- Houses the two-stage gearing of one drive wheel on a delivery robot.
- Datum: the wheel axle, at the inner face of the chassis side; sizes in mm.
- Chassis side: 4 thick, with a 52.3 hole on the axle.
- Countershaft at (14, 79), motor at (64, 61) from the axle, all parallel.
- Gears: 138 diameter on the axle, 92 on the countershaft, all within 6 to 46 inboard.
- Outer bearings: 17 × 40 × 12 on the axle, centred on the datum face; 10 × 26 × 8 on the countershaft, from 2 to 10 inboard.
- Lip seal 28 × 38 × 7 on the wheel's hub, outboard of the bearing.
- A cover with the inner bearings and the 80 mm motor joins 48 inboard.
- Wheel load: 450 N at rest, 45 outboard. Peak torque 40 N m.
- Semi-fluid grease inside, spray outside.
- 60 a year.

Shaft distances decide how the gears run, so both bearing seats have to be cut in one setting. At 60 a year I mill the case from solid 6061 and paint it, with no casting pattern to pay for.

The wall follows the three shafts, 8 mm thick, with 3 mm of room round each large gear. The floor is 10 mm. A 52 mm boss centres the case in the chassis hole and stands 16 mm out, so the axle's bearing sits in the plane of the chassis side, 45 mm from the wheel load. The seal lies in the boss's mouth.

Four M6 threads on a 45 mm radius carry the peak torque at 40 / (4 × 0.045) = 222 N each. They run through into the grease, so their threads need sealing.

Two 4 mm dowels place the cover, and eight M4 screws in the wall close it.

The model, in CadQuery:

```python
"""Gear case."""

import math
import cadquery as cq

PITCH = {3: 0.5, 4: 0.7, 5: 0.8, 6: 1, 12: 1.75}
TAP_DRILL = {3: 2.5, 4: 3.3, 5: 4.2, 6: 5}
BEARINGS = {"6204": (20, 47, 14, 28.6), "6203": (17, 40, 12, 24.4), "6003": (17, 35, 10, 22.8), "6000": (10, 26, 8, 15.1),
            "6200": (10, 30, 9, 16.4)}  # bore, outside, width, inner ring


def polar(r, degrees):
    return cq.Vector(r * math.cos(math.radians(degrees)), r * math.sin(math.radians(degrees)), 0)


PINION_TEETH = 17
GEAR_TEETH = 90
FIRST_MODULE = 1
FINAL_MODULE = 1.5
COUNTER_ANGLE, MOTOR_ANGLE = 80, -20
COUNTER = polar(FINAL_MODULE * (PINION_TEETH + GEAR_TEETH) / 2, COUNTER_ANGLE)
MOTOR = COUNTER + polar(FIRST_MODULE * (PINION_TEETH + GEAR_TEETH) / 2, MOTOR_ANGLE)
LOBES = ((cq.Vector(0, 0, 0), 72), (MOTOR, 44), (COUNTER, 49))  # the room inside the case
CASE_WALL = 8
CASE_FLOOR = 10
CASE_DEPTH = 48
BOSS_D, BOSS_H, SHOULDER_D, RELIEF = 52, 16, 34, 0.5
SEAL_D = 38
SEAL_W = 7
CASE_SCREWS = [LOBES[k][0] + polar(LOBES[k][1] + CASE_WALL / 2, a) for k, a in ((0, 170), (0, 225), (0, 280), (0, 330), (1, -10), (1, 45), (2, 68), (2, 130))]
CASE_DOWELS = [LOBES[k][0] + polar(LOBES[k][1] + CASE_WALL / 2, a) for k, a in ((0, 252), (2, 99))]
CASE_TAP = 13
DOWEL_D = 4
DOWEL_DEPTH = 9
MOUNT_HOLES = [polar(45, 45 + 90 * k) for k in range(4)]
OUTPUT_HUB = (-37, -6)
SEAT_PRESS = 0.02
SEAT_PLAY = 0.02
LEAD_IN = 0.5
UP = cq.Vector(0, 0, 1)


def drilled(points, z, d, depth):
    """Round cutters that rise from z."""
    return cq.Workplane("XY", origin=(0, 0, z)).pushPoints(points).circle(d / 2).extrude(depth)


def seat_d(bearing, tight=False):
    """N7 grips the outer ring that locates a shaft; in H7 the other one floats."""
    return BEARINGS[bearing][1] + (-SEAT_PRESS if tight else SEAT_PLAY)


OUTER_BEARING_Z = OUTPUT_HUB[1]
HUB_START = OUTER_BEARING_Z + BEARINGS["6203"][2]
SEAT_6000 = BEARINGS["6000"][2]


def lobed(more, z=0.0):
    """The outline of the gear case, round its three shafts, grown by more."""
    def square_to(a, b):
        (p, r), (q, s) = a, b
        line = q - p
        return polar(1, math.degrees(math.atan2(line.y, line.x) - math.acos((r - s) / line.Length)))

    ways = [square_to(a, b) for a, b in zip(LOBES, LOBES[1:] + LOBES[:1])]
    outline = cq.Workplane("XY", origin=(0, 0, z))
    for k, (centre, r) in enumerate(LOBES):
        before, after = ways[k - 1], ways[k]
        middle = (after - before).cross(UP).normalized()
        start, via, end = (centre + way * (r + more) for way in (before, middle, after))
        outline = outline.lineTo(start.x, start.y) if k else outline.moveTo(start.x, start.y)
        outline = outline.threePointArc((via.x, via.y), (end.x, end.y))
    return outline.close()


def relief_d(bearing):
    return BEARINGS[bearing][1] - 6


def bearing_seat(centre, mouth, bearing, depth, tight=False):
    """The cutter for a blind seat with a lead-in, and a relief behind the inner ring."""
    r, floor = seat_d(bearing, tight) / 2, mouth + depth
    points = [(0, mouth), (r + LEAD_IN, mouth), (r, mouth + LEAD_IN), (r, floor), (relief_d(bearing) / 2, floor), (relief_d(bearing) / 2, floor + RELIEF),
              (0, floor + RELIEF)]
    return cq.Workplane("XZ", origin=centre.toTuple()).polyline(points).close().revolve(360, (0, 0), (0, 1))


def make_gear_case():
    # Its boss centres it in the chassis side and seats the 6203 bearing and the lip seal
    boss = cq.Workplane("XY").circle(BOSS_D / 2).extrude(BOSS_H).faces(">Z").edges().chamfer(LEAD_IN)
    seal_seat = (
        cq.Workplane("XZ")
        .polyline([(0, 0), (SHOULDER_D / 2, 0), (SHOULDER_D / 2, BOSS_H - SEAL_W), (SEAL_D / 2, BOSS_H - SEAL_W), (SEAL_D / 2, BOSS_H - LEAD_IN),
                   (SEAL_D / 2 + LEAD_IN, BOSS_H), (0, BOSS_H)])
        .close()
        .revolve(360, (0, 0), (0, 1))
    )
    return (
        lobed(CASE_WALL).extrude(-CASE_DEPTH)
        .cut(lobed(0, -CASE_FLOOR).extrude(-CASE_DEPTH))
        .union(boss)
        .cut(bearing_seat(cq.Vector(0, 0, 0), -CASE_FLOOR, "6203", HUB_START + CASE_FLOOR, True))
        .cut(seal_seat)
        .cut(bearing_seat(COUNTER, -CASE_FLOOR, "6000", SEAT_6000))
        .cut(drilled(MOUNT_HOLES, -CASE_FLOOR, 6, 2 * CASE_FLOOR))
        # Blind tapped holes, drilled three pitches deeper
        .cut(drilled(CASE_SCREWS, -CASE_DEPTH, 4, CASE_TAP))
        .cut(drilled(CASE_SCREWS, -CASE_DEPTH, TAP_DRILL[4], CASE_TAP + 3 * PITCH[4]))
        .cut(drilled(CASE_DOWELS, -CASE_DEPTH, DOWEL_D, DOWEL_DEPTH))
    )


result = make_gear_case()
```
